This shelf hangs on the right of a press arm. It carries the power electronics and closes their cover from below. Datum: x to the right of the arm's centre, u forward of the column axis; heights are from the shelf's top face.

- The arm's side face stands at x = 28, with M6 threads 22 mm up at u = 165, 228 and 258.
- The cover's rim runs out to x = 145 and forward to u = 286, and takes an M4 screw at (138, 159). Behind u = 140 it slants in, to x = 65.5 at u = 0.
- The column is 76 mm across and stands beside the shelf's rear end.
- Power board: four standoffs with 4.2 mm shanks at x = 48 and 120, u = 157 and 259.
- A hot cable post, 25 mm across, slides up and down at (62, 128) and sways by 3.2 mm.
- An M16 cable gland with a lock nut sits at (62, 62).
- Three M4 earth screws: u = 124, x = 86, 97 and 108.
- A hand may lean on the outer edge with 100 N.
- A hot cover rises to 10 mm below the top face.
- 400 a year.

One folded sheet gives both the shelf and its fixing. It is 5 mm S355, laser-cut, bent once and powder-coated.

The flange stands 36 mm up against the arm, from u = 150 to 272, with three 6.6 mm holes for the M6 screws. A hand's 100 N at the outer edge, 115 mm from the flange, bends the root with 11.5 Nm. Over 122 mm of 5 mm sheet that is 23 MPa. The same thickness takes M4 threads directly and still leaves 5 mm above the hot cover.

The shelf runs out to x = 148 and forward to u = 288, just past the cover's rim. Its rear corner is cut off at a slant.

The cable post passes through a 32 mm hole. This leaves 3.5 mm all round, more than its 3.2 mm of sway. The gland has a plain 16.4 mm hole, since its lock nut holds it.

The model, in CadQuery:

```python
"""Floor plate. Seen from the front, x runs to the right; y runs rearward, so y = -u."""

import cadquery as cq

CLEAR = {3: 3.4, 4: 4.5, 6: 6.6, 8: 9, 10: 10.5}  # clearance holes, by thread
STANDOFF_D = 4.2
REACH = 350  # from the column forward to the middle of the press's table; CONDUIT_AT is measured back from there
COLUMN_D = 76
ARM_X = 20
ARM_T = 8
ARM_OUT = ARM_X + ARM_T
DECK_Z, DECK_T = 230, 5
FLANGE_U, FLANGE_H, FLANGE_SCREWS = (150, 272), 36, [(165, 252), (228, 252), (258, 252)]
HORN_ROOT = (-158, 292)
CONDUIT_AT = (62, 222)
COUPLING_HOLE = 32
COVER_X = 145
COVER_CREASE = 140
COVER_NOSE = 57
SCALLOP_U = 159
COVER_SCREW_X = 138
POWER_AT = (84, 208)
POWER_PITCH = (72, 102)
HEAD_GLAND = (62, 62)
HEAD_EARTHS = [(86, 124), (97, 124), (108, 124)]
ELBOW_HOLE = 16.4

DECK_X = ARM_OUT + 2 * DECK_T  # where the flange's bend begins
COVER_SCREW = (COVER_SCREW_X, SCALLOP_U)
DECK_REAR = [(DECK_X, 45, 5), (COLUMN_D / 2 + 6, 0, 3), (COVER_NOSE + 9, 0, 3), (COVER_X + 3, COVER_CREASE - 2, 10)]

FLOOR_TAPS = [(x, -u) for x, u in (COVER_SCREW, *HEAD_EARTHS)]

# Flat plate, with its top on z = 0
front = -HORN_ROOT[1] + 4
corners = [(x, -u, r) for x, u, r in DECK_REAR] + [(COVER_X + 3, front, 5)]
shelf = (
    cq.Workplane("XY")
    .polyline([(DECK_X, front)] + [(x, y) for x, y, r in corners])
    .close()
    .extrude(-DECK_T)
)
for x, y, radius in corners:
    shelf = shelf.edges("|Z").edges(cq.selectors.NearestToPointSelector((x, y, -DECK_T / 2))).fillet(radius)

# Holes through the plate
holes = [
    (COUPLING_HOLE, [(CONDUIT_AT[0], CONDUIT_AT[1] - REACH)]),
    (ELBOW_HOLE, [(HEAD_GLAND[0], -HEAD_GLAND[1])]),
    (4, FLOOR_TAPS),
]
for diameter, places in holes:
    shelf = shelf.cut(cq.Workplane("XY").pushPoints(places).circle(diameter / 2).extrude(-DECK_T))

power_posts = (
    cq.Workplane("XY", origin=(POWER_AT[0], -POWER_AT[1], 0))
    .rarray(*POWER_PITCH, 2, 2)
    .circle(STANDOFF_D / 2)
    .extrude(-DECK_T)
)
shelf = shelf.cut(power_posts)

# Flange: a sheet bent to an L, with an inside radius of one thickness
bend_x = ARM_OUT + DECK_T
flange_y = -sum(FLANGE_U) / 2
flange = (
    cq.Workplane("XZ", origin=(bend_x, flange_y, 0))
    .polyline([
        (2 * DECK_T, 0),
        (0, 0),
        (0, FLANGE_H),
        (-DECK_T, FLANGE_H),
        (-DECK_T, -DECK_T),
        (2 * DECK_T, -DECK_T),
    ])
    .close()
    .extrude((FLANGE_U[1] - FLANGE_U[0]) / 2, both=True)
)
for x, z, radius in [(bend_x, 0, DECK_T), (ARM_OUT, -DECK_T, 2 * DECK_T)]:
    flange = flange.edges("|Y").edges(cq.selectors.NearestToPointSelector((x, flange_y, z))).fillet(radius)

flange_screws = (
    cq.Workplane("YZ", origin=(ARM_OUT, 0, 0))
    .pushPoints([(-u, z - DECK_Z) for u, z in FLANGE_SCREWS])
    .circle(CLEAR[6] / 2)
    .extrude(DECK_T)
)

result = shelf.union(flange).cut(flange_screws)
```
